110,000 a year are needed of a small nut that locks a sliding guide on its rail. A screw draws it down, and it must drive a wedge sideways against the rail. Datum: the screw's axis at the wedge's underside; z up, y away from the rail.

- Screw: M4, from below, ending at z 5.4. It is tightened to 1 N·m and pulls 1,250 N.
- Wedge: zinc, 9.2 mm wide. Its 45° ramp rises from y −2.15, z 0.8 to y −4.75, z 3.4. Behind the ramp it has a flat flange, 0.8 mm thick, under the nut.
- Pocket: back wall at y 3.6, roof at z 6.0, and 4.8 mm of room on the closed side of the screw.
- The nut needs at least 0.5 mm of travel before it meets the flange.
- It must not turn with the screw, nor rust fast in a damp workshop.

The nut is a block with one sloping face that lies on the wedge's ramp. Its flat back, at y 3.5, slides down the pocket's wall and takes the reaction, and also stops it turning.

The underside starts at z 1.4, so there is 0.6 mm of travel above the flange. The top is at z 5.4, level with the screw's end, which gives 4 mm of thread, one full diameter. At 9.2 mm wide, the ramp touches the wedge over 2.8 × 9.2 = 26 mm². A normal force of about 1,400 N makes 54 MPa there, which the zinc can bear.

Every face runs straight along the width, so the part has a single outline. That suits pressing and sintering in steel: the die forms the ramp, and only the M4 hole is drilled and tapped. Milling this many would cost far more. The thinnest metal is 0.75 mm, beside the thread at the lower front edge. Blackening slows the rust.

CAD program (CadQuery, mm):

```python
"""Finger nut."""

from math import radians, tan
import cadquery as cq

M4 = 4
RAIL_Y = 42.7
RAIL_WIDE = 19.05
LOCK_Y = 67.2
LOCK_BACK = 3.5
LOCK_WIDE, RAMP, WEDGE_FLANGE, WEDGE_ROOT, WEDGE_HIGH, LOCK_TRAVEL, LOCK_NUT = 9.2, 45, 0.8, 3.3, 3.4, 0.6, 4


def ramp(z):
    """Where wedge and nut meet, at a height over the pocket's floor; y = 0 is the screw."""
    return RAIL_Y + RAIL_WIDE - LOCK_Y + WEDGE_ROOT - (z - WEDGE_FLANGE) * tan(radians(RAMP)), z


under, nose = WEDGE_FLANGE + LOCK_TRAVEL, ramp(WEDGE_HIGH)
nut = (
    cq.Workplane("YZ")
    .polyline([ramp(under), (LOCK_BACK, under), (LOCK_BACK, under + LOCK_NUT), (nose[0], under + LOCK_NUT), nose])
    .close()
    .extrude(LOCK_WIDE / 2, both=True)
    .faces(">Z")
    .workplane(origin=(0, 0, 0))
    .hole(M4)
)

result = nut
```
